Two of these side members join a cantilevered lift deck to the rollers that run in its mast; 40 are needed a year. Take the mast's centre line and the lower cross tube's centre as datum. The deck's back has two 100 mm square tubes with 12 mm corners, centred 121 mm towards the deck, at heights 0 and 450 mm. Rollers on 80 x 120 mm plates, each with four M12 threads at 50 x 90 mm, sit at -30 mm (0.8 mm away from the deck) and at 680 mm (0.8 mm towards it). Each roller presses sideways with 12 kN, briefly 26 kN, 39 mm outside the face that its plate is bolted to, the upper towards the deck, the lower away. A 24 mm locking pin passes through at 320 mm, 28 mm towards the deck. A fixed beam stands 59 mm behind the centre line. The load repeats with every pallet, so the joints must resist fatigue.

The rollers' forces act in one upright plane, so a flat plate on edge carries them, though they twist it too, as that plane lies 48 mm outside the plate's middle. I choose 18 mm S235, laser-cut to 159 x 850 mm, its edges broken by hand before welding and painting.

A plate butted against the tubes would hang on short welds across their faces. Two notches let it reach 40 mm round the tubes' corners instead, which lengthens the welds and carries them past the face. The notches leave 0.5 mm above and below each tube.

At the upper notch 119 mm of width remains. The roller's 26 kN acts 180 mm above, so 4.7 kNm on 18 x 119² / 6 mm³ gives about 110 MPa; 12 kN gives 50 MPa. The twist, 26 kN x 48 mm or 1.25 kNm on 0.3 x 119 x 18² mm³, adds about 108 MPa of shear. If both peaks met at one point they would make √(110² + 3 x 108²), about 217 MPa, which is only just under the 225 MPa at which 18 mm S235 yields; 12 kN makes about 100 MPa, and the welds feel that with every pallet. Its 50 MPa of bending and 50 MPa of shear add up to a pull of about 81 MPa, while even full-penetration welds on so deep a tube bear only some 56 MPa two million times. So the plate as drawn misses the need for fatigue. It must become 25 mm thick, with the extra 7 mm on its inner face, full-penetration welds and roller bolts 5 mm longer. The pull at 12 kN then falls to about 52 MPa, and 26 kN makes about 134 MPa in all.

The plate ends 48 mm behind the centre line, 11 mm clear of the fixed beam. Eight 13.5 mm holes take the roller plates, and a 26 mm hole takes the locking pin with room to find its way.

CAD program (CadQuery, mm):

```python
"""Lift cheek. Its x runs from the mast's centre line away from the deck, its z upward from 200 mm below the lower cross tube's centre."""

import cadquery as cq


def row(count, pitch, middle=0):
    return [middle + (k - (count - 1) / 2) * pitch for k in range(count)]


POST_TUBE = dict(type="box", w=100, h=100, wall=8, r=12)
MAST_CHANNEL = dict(type="channel", w=118, h=59, wall=14)
EDGE_BREAK = 0.3  # dressed by hand on the cut edges of sheet that lie open to the touch
CLEAR = {12: 13.5, 24: 25}
TUBE = 100
BED_Z = 700
BACK_X = 4020
BACK_LOW = 200
BACK_FACE = BACK_X + TUBE / 2
MAST_X = 4141
CHEEK = 18
MAST_ROLLER_D = 88.4
MAST_ROLLER_Z = (170, 880)
CHEEK_WRAP, CHEEK_PLAY, BACK_Z = 40, 0.5, (BACK_LOW, BED_Z - TUBE / 2)
HUB_BOLTS = [(x, y) for x in row(2, 50) for y in row(2, 90)]
MAST_PLAY = (MAST_CHANNEL["w"] - MAST_ROLLER_D) / 2 - MAST_CHANNEL["wall"]
MAST_ROLLERS = [(MAST_PLAY, MAST_ROLLER_Z[0]), (-MAST_PLAY, MAST_ROLLER_Z[1])]  # the overhung load presses them on opposite flanges
SERVICE_PIN = (-28, 520)

low, high, edge = MAST_ROLLER_Z[0] - 70, MAST_ROLLER_Z[1] + 70, BACK_FACE - CHEEK_WRAP - MAST_X

tubes = (
    cq.Workplane("XZ")
    .pushPoints([(BACK_X - MAST_X, z) for z in BACK_Z])
    .rect(TUBE, TUBE + 2 * CHEEK_PLAY)
    .extrude(CHEEK / 2, both=True)
    .edges("|Y")
    .fillet(POST_TUBE["r"])
)

holes = (
    cq.Workplane("XZ")
    .pushPoints([(x + u, z + v) for x, z in MAST_ROLLERS for u, v in HUB_BOLTS])
    .circle(CLEAR[12] / 2)
    .extrude(CHEEK / 2, both=True)
)
pin_hole = (
    cq.Workplane("XZ")
    .pushPoints([SERVICE_PIN])
    .circle((CLEAR[24] + 1) / 2)
    .extrude(CHEEK / 2, both=True)
)

result = (
    cq.Workplane("XZ")
    .moveTo((edge + 48) / 2, (low + high) / 2)
    .rect(48 - edge, high - low)
    .extrude(CHEEK / 2, both=True)
    .edges("|Y")
    .fillet(20)
    .cut(tubes)
    .faces("<Y or >Y")
    .edges()
    .chamfer(EDGE_BREAK)
    .cut(holes)
    .cut(pin_hole)
)
```
